A toy robot's arm is a hollow shell in two halves, and this is the half that faces away from the body. Sizes are in mm: (forward, down) from the shoulder's axis, depth from the seam.

- Screws 2.3 × 6 come through the other half at (12.6, 0) and (22, 54.1), and enter 3.7 deep. The other half has 4.6 recesses round them, 1 deep.
- A 2.4 dowel on the other half enters at (−4.5, 36.3), 2.5 deep.
- A blaster lies on the forearm. Its axis passes (20, 35.5) and slopes 28° down to the front. Two T-shaped feet hang from it, 6.8 and 21.5 along: necks 5.6 wide, heads 9.4 wide and 1.5 thick, both 3.2 deep. Its saddle rests 6.5 below the axis, and the T's grip 2.6 of wall.
- Two 0.6 wires run down from the shoulder, and must be gripped 10 down. The other half has a notch for them there, 0.3 deep.
- Display box: 23 outward.
- Look: red armour with a fist. 100,000 yearly.

Everything here follows one pull direction. Shoulder, elbow, forearm and fist are blocks and caps that narrow outward from the seam, so a plain two-plate mould releases them. It is red ABS with 1.5 walls, coloured in the melt, so scratches don't show. The armour plates on the upper arm, forearm and hand are still solid in the model below, though: they make the wall about 3 thick, and 3.8 under the ridge on the forearm's, so their faces are likely to sink. They must be cored from behind to walls of about 1.5 before the mould is cut, since later it would take added steel. The first mouldings must still be checked for sink marks there. The furthest point, the shoulder cap, is 14.8 out.

The blaster's feet need no screws of their own. Each half has half of a T-shaped room with 0.1 of play at the neck, and closing the arm traps them. Round each room the wall is thickened to 2.4, to suit the 2.6 grip, and the top of the fist is levelled for the saddle.

Two posts with 1.85 pilots take the screws, and their tips enter the recesses to line up the seam. A third post takes the dowel at the elbow. A rib through the lower post keeps the fist from spreading. Another rib grips the wires in the seam. Its notch is 0.2 deep, so with the other half's 0.3 it closes to 0.5, and squeezes the wires by 0.1. If it were 0.3 deep too, the two would close to 0.6, the wires' own thickness, and nothing would hold them.

CAD program (CadQuery, mm):

```python
"""Left arm outer.

u runs backward and v up from the shoulder's axis, so both have the opposite sign to the brief's forward and down. h runs outward from the seam.
"""

import math
import cadquery as cq

WALL = 1.5
DRAFT = 1.5  # degrees on skins
PIN_DRAFT, BORE_DRAFT = 0.7, 0.6  # degrees on bosses and ribs, and in pilots and seats
SHUT_OFF = 3  # degrees on open ends and windows, where steel shuts on steel
SLOPE = math.tan(math.radians(DRAFT))
PILOT_D = 1.85
POST_D = 4.5
REGISTER, REGISTER_PLAY = 1.0, 0.2
KEY_PLAY = 0.1  # on each side of a key or neck that two halves close round
SHOULDER_RIM = ((0, 21.3, 0), (-12, 16.5, 0), (-20.8, 6, 0), (-21.8, -7, 0), (-16, -16.5, 0), (12, -16.5, 0), (20, -7, 0), (20, 6, 0), (12, 15.5, 0))
SHOULDER_OUT = ((0, 17.5, 7), (-11.3, 14.5, 7.5), (-20.1, 5.5, 8.5), (-21.1, -6.8, 8.5), (-15.6, -16.1, 8), (11.6, -16.1, 8), (19.5, -6.8, 9),
                (19.5, 5.5, 9), (11.3, 13.6, 8),
                (0, 13.6, 11.8), (-9, 10.5, 11.8), (-14.5, 4, 11.8), (-14.5, -6, 11.8), (-9, -13, 11.8), (9, -13, 11.8), (15, -6, 11.8),
                (15, 4, 11.8), (9, 10.5, 11.8))
SHOULDER_CAP = ((0, 10.8), (12.4, 10.8), (12.3, 12.2), (11.6, 12.8), (9.6, 12.9), (9.3, 13.5), (8.4, 13.8), (6, 13.9), (5.7, 14.3), (4.8, 14.5),
                (2.8, 14.5), (2.5, 14), (1.9, 14), (1.5, 14.6), (0, 14.8))
CHEVRONS = (((-22.3, -5, 0), (-21.4, 5.8, 0), (-18, 5.8, 0), (-18, -5, 0), (-20.8, 5.5, 7.8), (-18.3, 5.5, 7.8)),
            ((-22.7, -1.4, 0), (-22.1, 5.2, 0), (-19, 5.2, 0), (-19, -1.4, 0), (-21.7, 5, 4.6), (-19.3, 5, 4.6)))
SHOULDER_PLATE = ((-20.4, 7.4, 0), (-12.3, 17, 0), (-2.4, 21, 0), (-9, 8, 0), (-19.9, 7.2, 4.8), (-11.9, 16.2, 4.8), (-2.5, 19.7, 4.8), (-9.2, 8.3, 4.8))
UPPER_ARM = ((-42, -1, 7, 6, 2.6), (-39, -6, 10.3, 8.6, 3), (-34, -8.3, 11, 9.2, 3.2), (-28, -8.4, 10.4, 9, 3.2), (-20, -9.4, 10.6, 9.4, 3.2),
             (-10, -9.6, 11, 9.2, 3.2))
BICEP_RIBS = ((-19.3, -10.3), (-22.8, -9.9), (-26.3, -9.4), (-31.3, -9.4), (-34.3, -10.6))  # v and u of each rib's front
TRICEP_PLATE = ((1, -31, 9.6), (7.4, -31, 8.6), (8.4, -19, 8.8), (0, -15, 10.2), (6.5, -22, 10.8), (2, -22, 10.8), (3, -29, 10.4), (6.5, -29, 10.2))
ELBOW_AT = (4.5, -36.3)
ELBOW_CAP = ((0, -0.3), (6.5, -0.3), (6.2, 10.2), (5.6, 11), (4.7, 11), (4.4, 11.5), (0, 11.8))
FOREARM_AT, FOREARM_TILT = (-20, -35.5), 28  # the blasters' axis; forearm, fist and blasters are sized along and across it
FOREARM_TOP = -6.5
FOREARM = ((24, FOREARM_TOP, 0), (28, -14, 0), (24, -22.3, 0), (-13, -26.8, 0), (-15, FOREARM_TOP, 0), (22, -7, 5.5), (-14.5, -7, 5), (22, -21.3, 6),
           (-12.7, -26.2, 5.5),
           (23, -11, 9), (23, -17, 9), (-14, -11.5, 9), (-13, -21, 9))
FOREARM_PLATE = ((17, -13, 9), (17, -19.3, 8.6), (-13, -23.3, 8.2), (-14, -14.5, 9), (15.5, -14.3, 10.7), (15.5, -18.2, 10.7), (-12, -21.8, 10.7),
                 (-12.8, -16, 10.7))
FOREARM_STRAKE = ((8, -15.8, 11.1), (8, -17.2, 11.1), (-6, -19.8, 11.3), (-6, -17.2, 11.3))
FIST = ((-8, -7.6, 0), (-28, -7, 0), (-32, -10, 0), (-31.5, -20, 0), (-27, -24, 0), (-8, -24, 0), (-9, -10, 7), (-27, -9.4, 7.4), (-30, -11.5, 6.3),
        (-29.6, -19, 6.3), (-26, -22.2, 7), (-9, -22, 7))
HAND_PLATE = ((-15.5, -9.8, 6.8), (-27.5, -9.8, 6.8), (-28, -19, 6.8), (-24.5, -22, 6.3), (-16, -21.6, 6.5), (-16.8, -11.2, 8.8), (-26.3, -11.2, 8.8),
              (-26.6, -18.3, 8.8), (-23.8, -20.4, 8.8), (-17, -20.2, 8.8))
FINGERS, FINGER_WIDE, KNUCKLE = (-10, -13.5, -17, -20.5), 2.9, -32.8  # v of each finger
RIB = 1.2
ARM_GRIP_V = -10
DOWEL_D = 2.4  # in the elbow
SHOULDER_SCREW, FOREARM_SCREW = (-12.6, 0), (-10.5, -15.5)
MOUNTS = (-6.8, -21.5)
MOUNT_NECK = 5.6
MOUNT_FOOT = 9.4
MOUNT_HALF = 3.2
MOUNT_PAD = 2.4
FOREARM_RIB = ((-33, -13.6), (26, -21.4))
WIRE_D, WIRE_SQUEEZE = 0.6, 0.1  # the closed seam squeezes the wires by so much
PAIR_HALF = 0.31


def facets(points):
    """Planes (normal, distance) of the convex hill over the points. Its flanks have draft, and start at the points of h = 0 if there are any."""
    points = [cq.Vector(*p) for p in points]
    rim, planes = [p for p in points if p.z == 0] or points, {}
    for i, a in enumerate(points):
        for j, b in enumerate(points[i + 1:], i + 1):
            for c in points[j + 1:]:
                n = (b - a).cross(c - a)
                if n.Length <= 1e-6:
                    continue
                n = n.normalized() * math.copysign(1, n.z)
                if n.z > 2 * SLOPE and all(n.dot(p - a) < 1e-6 for p in points):
                    planes[tuple(round(k, 4) for k in n.toTuple())] = n, n.dot(a)
    for i, a in enumerate(rim):
        for b in rim[i + 1:]:
            for n in (cq.Vector(b.y - a.y, a.x - b.x, 0), cq.Vector(a.y - b.y, b.x - a.x, 0)):
                if n.Length <= 1e-6 or any(n.dot(p - a) >= 1e-6 for p in rim):
                    continue
                n = n.normalized()
                if any(p.z > 0 and n.dot(a - p) < 2 * SLOPE * p.z for p in points):
                    n = (n + cq.Vector(0, 0, SLOPE)).normalized()
                    planes[tuple(round(k, 4) for k in n.toTuple())] = n, max(n.dot(p) for p in rim)
    return list(planes.values())


def block(points, r=0.0, wall=0.0):
    """An armour block over the corner points (u, v, h), with edges of radius r, reaching just past the parting face.
    With wall: the room inside it."""
    radius = r - wall if r - wall > 0.3 else 0
    planes = [(n.toTuple(), d - wall - radius) for n, d in facets(points)] + [((0, 0, -1), 0.6 + wall / 3)]
    faces = []
    for n, d in planes:
        sheet = cq.Plane(cq.Vector(*n) * d, None, cq.Vector(*n))
        ring = [sheet.toWorldCoords(p).toTuple() for p in ((-400, -400), (400, -400), (400, 400), (-400, 400))]
        for m, e in (p for p in planes if p[0] != n):
            out, kept = [sum(i * j for i, j in zip(m, p)) - e for p in ring], []
            for p, q, s, t in zip(ring, ring[1:] + ring[:1], out, out[1:] + out[:1]):
                if s <= 0:
                    kept.append(p)
                if (s <= 0) != (t <= 0):
                    kept.append(tuple(i + (j - i) * s / (s - t) for i, j in zip(p, q)))
            ring = kept
        ring = [p for p, q in zip(ring, ring[1:] + ring[:1]) if math.dist(p, q) > 1e-6]
        if len(ring) > 2:
            faces.append(cq.Face.makeFromWires(cq.Wire.makePolygon([cq.Vector(*p) for p in ring], close=True)))
    solid = cq.Solid.makeSolid(cq.Shell.makeShell(faces))
    if not radius:
        return solid
    skins = solid.shell([], radius).Shells()
    return cq.Solid.makeSolid(max(skins, key=lambda s: s.Area()))


def running(steps):
    """The running total of the steps, from 0."""
    run = [0]
    for step in steps:
        run.append(run[-1] + step)
    return run


def even(rows, count):
    """Rows at even steps, on curves that pass through the given ones and never overshoot them."""
    steps = [math.hypot(b[0] - a[0], max(abs(v - u) for u, v in zip(a[1:4], b[1:4]))) for a, b in zip(rows, rows[1:])]
    rates = [[(v - u) / h for u, v in zip(a, b)] for a, b, h in zip(rows, rows[1:], steps)]
    slopes = [rates[0], *([2 * p * q / (p + q) if p * q > 0 else 0 for p, q in zip(a, b)] for a, b in zip(rates, rates[1:])), rates[-1]]
    run, out = running(steps), []
    for s in [i * run[-1] / (count - 1) for i in range(count)]:
        k = min(sum(x <= s for x in run), len(steps)) - 1
        t, h = (s - run[k]) / steps[k], steps[k]
        out.append([(1 + 2 * t) * (1 - t) ** 2 * a + t * (1 - t) ** 2 * h * p + t * t * (3 - 2 * t) * b + t * t * (t - 1) * h * q
                    for a, b, p, q in zip(rows[k], rows[k + 1], slopes[k], slopes[k + 1])])
    return out


def arch(v, u0, u1, high, n, foot, lean):
    """A section at v: half a superellipse from u0 to u1 that starts at h = -foot. It has draft at both sides, and leans along v."""
    half, turns = (u1 - u0) / 2, [k * math.pi / 200 for k in range(201)]
    rise = [0, *(math.sin(t) ** (2 / n) * (high + foot) for t in turns[1:-1]), 0]
    fine = [cq.Vector(u0 + half + (half - SLOPE * (h - foot)) * math.copysign(abs(math.cos(t)) ** (2 / n), math.cos(t)), v + lean * (h - foot), h - foot)
            for t, h in zip(turns, rise)]
    run = running([(b - a).Length for a, b in zip(fine, fine[1:])])
    points = [fine[0]]
    for k in range(1, 12):
        s = run[-1] * k / 12
        i = sum(x <= s for x in run) - 1
        points.append(fine[i] + (fine[i + 1] - fine[i]) * ((s - run[i]) / (run[i + 1] - run[i])))
    points.append(fine[-1])
    ways = [cq.Vector(-SLOPE, way * lean, way).normalized() * (run[-1] / 12) for way in (1, -1)]
    return cq.Wire.assembleEdges([cq.Edge.makeSpline(points, tangents=ways, parameters=list(range(13)), scale=False),
                                  cq.Edge.makeLine(fine[-1], fine[0])])


def hill(rows, wall=0.0):
    """A smooth half body through rows (v, u0, u1, h, n), reaching just past the parting face; n is 2 for an ellipse and 5 for a full section.
    With wall: the room inside it."""
    fine, (v0, v1) = even(rows, 400), (rows[0][0] + wall, rows[-1][0] - wall)
    if wall:
        def moved(row):
            near = [(r, math.sqrt(wall ** 2 - (r[0] - row[0]) ** 2)) for r in fine if abs(r[0] - row[0]) <= wall]
            return row[0], max(r[1] + w for r, w in near), min(r[2] - w for r, w in near), min(r[3] - w for r, w in near), row[4]
        inside = [r for r in fine if v0 + 0.3 < r[0] < v1 - 0.3]
        fine = [r for r in map(moved, [(v0, *inside[0][1:]), *inside[::8], (v1, *inside[-1][1:])]) if r[2] - r[1] > 1 and r[3] > 0.5]
    return cq.Solid.makeLoft([arch(*r, 0.5 + wall / 3, SLOPE * (v0 + v1 - 2 * r[0]) / (v1 - v0)) for r in even(fine, 18)])


def slab(u0, u1, v0, v1, h0, h1, draft=PIN_DRAFT):
    """The rectangle at h0, drawn to h1. It narrows toward h1, or widens with a negative draft."""
    long, grown = abs(h1 - h0), 0
    if draft < 0:  # drawn from its wide end
        grown = 2 * long * math.tan(math.radians(-draft))
        h0, h1 = h1, h0
    plane = cq.Plane(((u0 + u1) / 2, (v0 + v1) / 2, h0), (1, 0, 0), (0, 0, h1 - h0))
    return cq.Workplane(plane).rect(u1 - u0 + grown, v1 - v0 + grown).extrude(long, taper=abs(draft)).val()


def peg(at, d, h0, h1, draft=PIN_DRAFT):
    """A round peg or bore of diameter d at h0. It narrows toward h1, or widens with a negative draft."""
    long = abs(h1 - h0)
    return cq.Solid.makeCone(d / 2, d / 2 - long * math.tan(math.radians(draft)), long, cq.Vector(*at, h0), cq.Vector(0, 0, h1 - h0))


def turned(profile, at=(0, 0)):
    """The profile (radius, h), turned about the pull."""
    return cq.Workplane("XZ", origin=(*at, 0)).polyline(profile).close().revolve(360, (0, 0, 0), (0, 1, 0)).val()


def posts(places):
    return [peg(at, POST_D, -REGISTER - 1, 35, -PIN_DRAFT) for at in places]


def cap_room(cap, at, wall):
    """Cores out a round cap from behind."""
    return peg(at, 2 * (cap[1][0] - wall - 0.2), -0.45 - wall / 3, cap[3][1] - wall, DRAFT)


def on_forearm(*solids):
    place = cq.Location(cq.Vector(*FOREARM_AT, 0), cq.Vector(0, 0, 1), FOREARM_TILT)
    return [s.moved(place) for s in solids]


def arm_body(wall=0.0):
    caps = [cap_room(ELBOW_CAP, ELBOW_AT, wall),
            peg((0, 0), 20 - 2 * wall, 8, SHOULDER_CAP[4][1] + 0.6 - wall, SHUT_OFF)] if wall else []
    return [block(SHOULDER_RIM + SHOULDER_OUT, 2.6, wall), hill(UPPER_ARM, wall),
            *on_forearm(block(FOREARM, 1.6, wall), block(FIST, 1.8, wall)), *caps]


def arm_relief():
    ribs = [block([(u, v - 1.3, 4), (u, v + 1.3, 4), (u + 2, v - 1.3, 7), (u + 2, v + 1.3, 7), (u + 5, v - 1.3, 7), (u + 5, v + 1.3, 7)], 0.8)
            for v, u in BICEP_RIBS]
    reach = (-26, 7.2)
    fingers = [block([(u, v + s * FINGER_WIDE / 2, h) for s in (-1, 1) for u, h in ((KNUCKLE, 5), (KNUCKLE + 3.5, reach[1]), reach)], 1)
               for v in FINGERS]
    hand = [block(FOREARM_PLATE, 0.6), block(FOREARM_STRAKE), block(HAND_PLATE, 0.6)]
    return [*map(block, CHEVRONS), block(SHOULDER_PLATE, 0.4), *ribs, turned(ELBOW_CAP, ELBOW_AT), *on_forearm(*fingers, *hand),
            turned(SHOULDER_CAP), block(TRICEP_PLATE, 0.5)]


def wire_grip(v0, v1):
    """This half's notch for a pair of wires in the seam. The other half's is half a wire deep; this one is shallower, to pinch them."""
    return slab(-2 * PAIR_HALF, 2 * PAIR_HALF, v0, v1, -1, WIRE_D / 2 - WIRE_SQUEEZE, 0)


def arm_screws():
    turn = math.radians(FOREARM_TILT)
    u, v = FOREARM_SCREW
    return SHOULDER_SCREW, (FOREARM_AT[0] + u * math.cos(turn) - v * math.sin(turn), FOREARM_AT[1] + u * math.sin(turn) + v * math.cos(turn))


def arm_notches():
    """The rooms for the neck and the foot of each mount, and the notch in the wires' grip."""
    neck, foot, under = MOUNT_NECK / 2 + KEY_PLAY, MOUNT_FOOT / 2 + 2 * KEY_PLAY, FOREARM_TOP - MOUNT_PAD
    rooms = on_forearm(*(s for u in MOUNTS
                         for s in (slab(u - neck, u + neck, under - 1, FOREARM_TOP + 1, MOUNT_HALF + KEY_PLAY, -1, -SHUT_OFF),
                                   slab(u - foot, u + foot, under - 2.2, under, -1.2, MOUNT_HALF + 0.3))))
    return [*rooms, wire_grip(ARM_GRIP_V - RIB, ARM_GRIP_V + RIB)]


def mount_land():
    """Levels the top of the fist under the blaster."""
    return on_forearm(slab(MOUNTS[1] - MOUNT_FOOT / 2 - WALL, MOUNTS[1] + MOUNT_FOOT / 2 + WALL, FOREARM_TOP - 4, FOREARM_TOP, -0.4,
                           MOUNT_HALF + 0.3 + WALL))


def mount_pads():
    """They thicken the wall round each mount; a rib through the screw's post keeps the fist's halves from spreading,
    and one in the shoulder has the wires' notch."""
    pads = [slab(u - MOUNT_FOOT / 2 - 1.3, u + MOUNT_FOOT / 2 + 1.3, FOREARM_TOP - MOUNT_PAD - 0.3, FOREARM_TOP + 2, -2, 30, -PIN_DRAFT)
            for u in MOUNTS]
    a, b = FOREARM_RIB
    along = cq.Location(cq.Vector(*a, 0), cq.Vector(0, 0, 1), math.degrees(math.atan2(b[1] - a[1], b[0] - a[0])))
    rib = slab(0, math.dist(a, b), -WALL / 2, WALL / 2, -2, 30, -PIN_DRAFT).moved(along)
    grip = slab(-2.5, 2.5, ARM_GRIP_V - RIB / 2, ARM_GRIP_V + RIB / 2, -2, 30, -PIN_DRAFT)
    return [*on_forearm(*pads, rib), grip]


def make_left_arm_outer():
    first, *others = arm_body() + arm_relief() + mount_land()
    shell = cq.Workplane(obj=first.fuse(*others).clean())

    # Takes the room out, all but the bosses and ribs to keep, and trims the shell at the parting face.
    first, *others = arm_body(WALL)
    room = first.fuse(*others).cut(*posts([*arm_screws(), ELBOW_AT]), *mount_pads())
    shell = shell.cut(room).cut(cq.Solid.makeBox(600, 600, 20, cq.Vector(-300, -300, -20)))

    for notch in arm_notches():
        shell = shell.cut(notch)

    # Gives the posts their tips, and cores them for the screws.
    for at, deep in zip(arm_screws(), (8.5, 7.5)):
        shell = shell.union(peg(at, POST_D - 0.1, 0.5, -REGISTER))
        shell = shell.cut(peg(at, PILOT_D, -REGISTER - 1, deep, BORE_DRAFT))
    return shell.cut(peg(ELBOW_AT, DOWEL_D + REGISTER_PLAY, -1, 8))


result = make_left_arm_outer()
```
